A robot's forearm is a flat metal bar, and people will grab it. We want a rounded cover on its inner face.

Datum on the elbow axis, which is x; z points up along the arm, so the hand is at minus z. The bar's face is at x = 20, 32 mm wide (y = ±16), and it ends at z = -220. It has M2.5 threads at y = ±11, z = -68, -116, -164 and -212. Near the hand a lump stands out of the face to x = 6. It is 12 mm wide, from z = -220 to -200, and holds the stud of a rubber hand ball. The ball's neck is 37 mm across, centred on x = 13, and butts against the arm's end.

The elbow drive fills a circle of 50 mm radius round the elbow axis; stay clear of it. The cover carries no joint load, only knocks and hands. 40 a year.

At 40 a year, a long curved shape with a blind channel suits powder-printed PA12: no mould, no support marks, and tough enough for knocks.

The section is a half round of 16 mm radius on short straight sides. It matches the bar's width and lies almost concentric with the ball's neck. It runs from the bar's end up to z = -56, which leaves 6 mm to the elbow drive.

A channel 14 mm wide and 17 deep runs along the inside. It clears the stud's lump by 1 mm on each side and 3 mm in depth, but by only 0.5 mm at the lump's edges, where the channel's corners are rounded. It leaves 5 mm at the crown. It is open at the hand and closed by a 3 mm wall at the elbow, so no edge of it shows there.

Eight M2.5 screws go in from the round side. Their heads sink until 6 mm of plastic is left under them. Beside the channel each head's recess leaves only 1.4 mm of wall. On the recess's outer side the wall is thinner still at the mouth: it tapers from 2.4 mm to a sharp edge of about 32 degrees where it meets the round. Hands will touch that edge, so it must be blunted with a file after printing.

The part in build123d (millimetres):

```python
"""Forearm sleeve."""

import math
from build123d import *

HAND_X = 13
CLEAR = {2.5: 2.9, 3: 3.4, 4: 4.5, 5: 5.5, 6: 6.6}
SINK = {2.5: 5.2, 3: 6.2, 4: 7.8, 5: 9.5}  # counterbores
SHORT = 10
OUT_RISE = 8
FRONT_WALL = 2.5
STACK_Z = 9
END_TURNS = 3


def front_z(stack):
    """The housing's front face."""
    return STACK_Z + stack + END_TURNS + 2.5 + FRONT_WALL


def output_z(stack):
    """The output flange's face."""
    return front_z(stack) + OUT_RISE


def both(*points):
    """The points and their mirror images across the first coordinate."""
    return [(s * u, v) for u, v in points for s in (1, -1)]


ARM_X = 24
ARM_RING_T = 9
FOREARM_X = -ARM_X + ARM_RING_T + output_z(SHORT)
FOREARM_W = 16
WRIST_Z = -220
SLEEVE_TOP = -56
SLEEVE_BOLTS = both(*((11, z) for z in (-68, -116, -164, -212)))
ACROSS = {"x": Plane.YZ, "y": Plane(origin=(0, 0, 0), x_dir=(1, 0, 0), z_dir=(0, -1, 0)), "z": Plane.XY}  # sketches show (y, z), (x, z), (x, y)
ALONG = {"x": Vector(1, 0, 0), "y": Vector(0, 1, 0), "z": Vector(0, 0, 1)}
CUT = Mode.SUBTRACT


def belt(*wheels):
    """The outline taut round (u, v, radius), counter-clockwise; a negative radius is a hollow."""
    runs, edges = [], []
    for (u0, v0, r0), (u1, v1, r1) in zip(wheels, wheels[1:] + wheels[:1]):
        lean = (r0 - r1) / math.hypot(u1 - u0, v1 - v0)
        heading = math.atan2(v1 - v0, u1 - u0) - math.acos(lean if abs(lean) < 1 - 1e-9 else math.copysign(1, lean))
        out = Vector(math.cos(heading), math.sin(heading))
        runs.append((Vector(u0, v0) + out * r0, Vector(u1, v1) + out * r1, Vector(-out.Y, out.X)))
    for (start, end, way), (following, _, _) in zip(runs, runs[1:] + runs[:1]):
        if (end - start).length > 1e-6:
            edges.append(Edge.make_line(start, end))
        if (following - end).length > 1e-6:
            edges.append(Edge.make_tangent_arc(end, way, following))
    return Face(Wire(edges))


def rounded(corners, radius=0):
    """A polygon whose corners (u, v) or (u, v, radius) are rounded."""
    corners = [(*c, radius)[:3] for c in corners]
    if sum(a[0] * b[1] - a[1] * b[0] for a, b in zip(corners, corners[1:] + corners[:1])) < 0:
        corners.reverse()
    wheels = []
    for k, (u, v, r) in enumerate(corners):
        here = Vector(u, v)
        back, on = ((Vector(*corners[j % len(corners)][:2]) - here).normalized() for j in (k - 1, k + 1))
        centre = here + (back + on).normalized() * r / math.sin(math.radians(back.get_angle(on) / 2))
        wheels.append((centre.X, centre.Y, math.copysign(r, on.cross(back).Z)))
    return belt(*wheels)


def oblong(u0, u1, v0, v1, radius=0):
    return rounded([(u0, v0), (u1, v0), (u1, v1), (u0, v1)], radius)


def discs(centres, d):
    return [Face(Wire.make_circle(d / 2, Plane(origin=(*c, 0)))) for c in centres]


def prism(sketch, axis, start, end, mode=Mode.ADD):
    """Extrudes a sketch, or several, from start to end along the axis."""
    faces = [f for s in (sketch if isinstance(sketch, list) else [sketch]) for f in s.faces()]
    there = Location(ALONG[axis] * start) * ACROSS[axis].location
    extrude([f.moved(there) for f in faces], amount=abs(end - start), dir=ALONG[axis] * math.copysign(1, end - start), mode=mode)


def holes(axis, centres, d, start, end):
    prism(discs(centres, d), axis, start, end, CUT)


def sunk(axis, centres, size, start, seat, end):
    """Counterbored holes; the heads bear on seat."""
    holes(axis, centres, SINK[size], start, seat)
    holes(axis, centres, CLEAR[size], seat, end)


crown = HAND_X + 1
with BuildPart() as sleeve:
    prism(belt((crown, 0, FOREARM_W), (FOREARM_X, -FOREARM_W, 0), (FOREARM_X, FOREARM_W, 0)) & oblong(-FOREARM_W, FOREARM_X, -FOREARM_W, FOREARM_W), "z", WRIST_Z, SLEEVE_TOP)
    prism(rounded([(FOREARM_X, -7), (FOREARM_X, 7), (3, 7, 5), (3, -7, 5)]), "z", WRIST_Z, SLEEVE_TOP - 3, CUT)
    sunk("x", SLEEVE_BOLTS, 2.5, crown - FOREARM_W, FOREARM_X - 6, FOREARM_X)

result = sleeve.part
```
